Seventeen lamps shine through a dark strip across the front of a station guide robot. Please design the strip. The datum is the floor under the robot's centre: x across, -y forward, z up.

It closes an opening in the 3 mm body shell from behind. The opening is 504 wide and 60 high, centred at z = 330, with corners of radius 24. In plan the shell's outside follows (u² + u⁸)/2 + 0.26v + 0.74v⁴ = 1, where u = |x|/a and v = -y/b. Half width a and half depth b are 321 and 321 at z = 250, 309 and 310 at z = 340, and 294 and 296 at z = 405, smooth between.

The lenses have 15.9 shanks and 20 heads. They stand square to the surface at z = 330, 23.5 apart in x. A door opening below ends at z = 287, and the lamp board starts 18 behind the shell's outside. Suitcases will knock the strip. We need 20 a year.

The strip has to follow a double curve, hold 17 lenses square to it and take knocks. I form it from 2 mm smoked polycarbonate, which is tougher than acrylic. One simple forming tool is enough for 20 a year.

Its outer face lies 0.1 inside the shell's inner face, which leaves room for a film of glue. It laps 9 behind the opening all round, so it measures 522 x 78. The lower edge then ends at z = 291, 4 above the door opening. The ends are trimmed square, since the shell hides them.

The lens holes are 16 across and drilled after forming, each along the surface's own normal; holes cut in the flat sheet would stretch and tilt. At a pitch of 23.5, 7.5 of sheet stays between holes and 3.5 shows between the lens heads.

The model, in CadQuery:

```python
"""Light band. Smoked strip behind the base shell's opening; it carries the lamp lenses."""

import math
import cadquery as cq

ROWS = [(0, 322, 325), (150, 324, 325), (250, 321, 321), (340, 309, 310), (405, 294, 296), (520, 264, 264), (650, 235, 228),
        (800, 216, 200), (1000, 202, 178), (1200, 192, 163), (1330, 185, 156), (1520, 176, 149)]
WALL = 3
TRIM_WALL = 2
BOND = 0.1
DRAFT = 3  # of the formed shells at their side seams
WAIST_Z = 405
BAND = (504, 60)
BAND_Z = 330
LAP = 9
LAMPS, LAMP_PITCH = 17, 23.5
LENS_HOLE = 16


def slopes(i):
    """The slope at each row of a natural spline through column i."""
    h = [b[0] - a[0] for a, b in zip(ROWS, ROWS[1:])]
    rate = [(b[i] - a[i]) / step for a, b, step in zip(ROWS, ROWS[1:], h)]
    m = [0] * len(ROWS)
    for _ in range(40):
        inner = [(h[k] * (3 * rate[k - 1] - m[k - 1]) + h[k - 1] * (3 * rate[k] - m[k + 1])) / (2 * (h[k - 1] + h[k])) for k in range(1, len(h))]
        m = [(3 * rate[0] - m[1]) / 2, *inner, (3 * rate[-1] - m[-2]) / 2]
    return m


SLOPES = {i: slopes(i) for i in (1, 2)}


def girth(z):
    """Half width and half depth of the skin at height z."""
    k = min(max(sum(r[0] <= z for r in ROWS) - 1, 0), len(ROWS) - 2)
    h = ROWS[k + 1][0] - ROWS[k][0]
    t = (z - ROWS[k][0]) / h
    return [(1 + 2 * t) * (1 - t) ** 2 * ROWS[k][i] + t * (1 - t) ** 2 * h * SLOPES[i][k]
            + t * t * (3 - 2 * t) * ROWS[k + 1][i] + t * t * (t - 1) * h * SLOPES[i][k + 1] for i in (1, 2)]


def level(x, y, z):
    """Zero on the front half of the skin, negative inside: a rounded square with crowned faces and drafted sides."""
    a, b = girth(z)
    u, v = abs(x) / a, -y / b
    lean = 5 * math.tan(math.radians(DRAFT)) * b / a
    return (u ** 2 + u ** 8) / 2 + lean * v + (1 - lean) * v ** 4 - 1


def root(f, low, high):
    """Where f, rising from low to high, passes zero."""
    for _ in range(32):
        mid = (low + high) / 2
        low, high = (mid, high) if f(mid) < 0 else (low, mid)
    return low


def normal(x, y, z):
    steps = ((0.01, 0, 0), (0, 0.01, 0), (0, 0, 0.01))
    return cq.Vector(*(level(x + i, y + j, z + k) - level(x - i, y - j, z - k) for i, j, k in steps)).normalized()


def on_front(x, z, offset=0):
    """The tangent plane of the front skin at x, z, moved out by offset."""
    y = -root(lambda d: level(x, -d, z), 0, 400)
    n = normal(x, y, z)
    return cq.Plane(origin=cq.Vector(x, y, z) + n * offset, xDir=cq.Vector(0, 0, 1).cross(n), normal=n)


def rib(z, offset, spans=28):
    """The front half of the skin's outline at height z, offset outward."""
    a, b = girth(z)
    points = []
    for k in range(spans + 1):
        c, s = a * math.cos(math.pi * k / spans), -b * math.sin(math.pi * k / spans)
        r = root(lambda r: level(r * c, r * s, z), 0.9, 1.5)
        n = normal(r * c, r * s, z)
        out = offset / (n.x ** 2 + n.y ** 2)
        points.append(cq.Vector(r * c + out * n.x, r * s + out * n.y if 0 < k < spans else 0, z))
    return cq.Edge.makeSpline(points, parameters=list(range(spans + 1)))


def heights(z0, z1):
    count = max(round((z1 - z0) / 45), 4)
    return [z0 + (z1 - z0) * k / count for k in range(count + 1)]


def half_wall(z0, z1, outer, inner):
    """The front half of a wall between two offsets of the skin."""
    wires = []
    for z in heights(z0, z1):
        a, b = rib(z, outer), rib(z, inner)
        wires.append(cq.Wire.assembleEdges([
            a,
            cq.Edge.makeLine(a.endPoint(), b.endPoint()),
            b,
            cq.Edge.makeLine(b.startPoint(), a.startPoint()),
        ]))
    return cq.Workplane(obj=cq.Solid.makeLoft(wires))


def lamp_spots(offset=-WALL - BOND):
    return [on_front((k - LAMPS // 2) * LAMP_PITCH, BAND_Z, offset) for k in range(LAMPS)]


def pierce(body, holes):
    """Round holes square to the skin."""
    for place, d in holes:
        body = body.cut(cq.Workplane(place).workplane(offset=-10).circle(d / 2).extrude(16))
    return body


half_w, half_h = BAND[0] / 2 + LAP, BAND[1] / 2 + LAP
part = half_wall(BAND_Z - half_h, BAND_Z + half_h, -WALL - BOND, -WALL - BOND - TRIM_WALL)
part = part.intersect(
    cq.Workplane("XY", origin=(0, -400, 0)).box(2 * half_w, 400, WAIST_Z, centered=(True, False, False))
)
part = pierce(part, [(spot, LENS_HOLE) for spot in lamp_spots()])

result = part
```
